Design the ring that takes a mounting screw's force through the plastic ear of a power module. Measure heights from the copper baseplate's top face, on the axis of its 5.5 mm screw hole.

The ear's plastic is moulded round the ring and ends 3.2 mm above the plate. An M5 screw passes through and clamps with 3500 N. None of that may rest on the plastic, which creeps when hot. The ring stands directly on the plate. A glue film and the plate's edges both come within 4.5 mm of the axis. The ring must not slide out of the ear before the module is mounted.

Four go in each module, so 400,000 a year.

The ring is 3.6 mm high, so it stands 0.4 mm above the ear and the screw's head never touches plastic. Its 5.5 mm bore matches the plate's hole. The 7.8 mm outside keeps it 0.6 mm inside the plate's edge and the glue.

A groove 1 mm wide and 0.2 mm deep at mid-height fills with plastic and keys the ring in the ear. It is also the weakest section: between 5.5 and 7.4 mm there are 19.2 mm², so 3500 N gives 182 MPa. Annealed brass could yield at that, but cold-formed brass carries it.

At 400,000 a year the ring is therefore cold headed from C260 brass: cupped from both ends, pierced, and the groove rolled. The top edges have 0.1 mm chamfers. Nickel plating finishes it.

The model, in build123d:

```python
"""Bush."""

from build123d import *

MOUNT_D = 5.5
BUSH_D, BUSH_H, BUSH_CHAMFER = 7.8, 3.6, 0.1
GROOVE_D, GROOVE_W = 7.4, 1  # keys the bush in the plastic


def box(x0, y0, x1, y1):
    return [(x0, y0), (x1, y0), (x1, y1), (x0, y1)]


with BuildPart() as bush:
    with BuildSketch(Plane.XZ) as wall:
        Polygon(*box(MOUNT_D / 2, 0, BUSH_D / 2, BUSH_H), align=None)
        chamfer(wall.vertices().group_by(Axis.Y)[-1], BUSH_CHAMFER)
        with Locations((BUSH_D / 2, BUSH_H / 2)):
            Rectangle(BUSH_D - GROOVE_D, GROOVE_W, mode=Mode.SUBTRACT)
    revolve(axis=Axis.Z)

result = bush.part
```
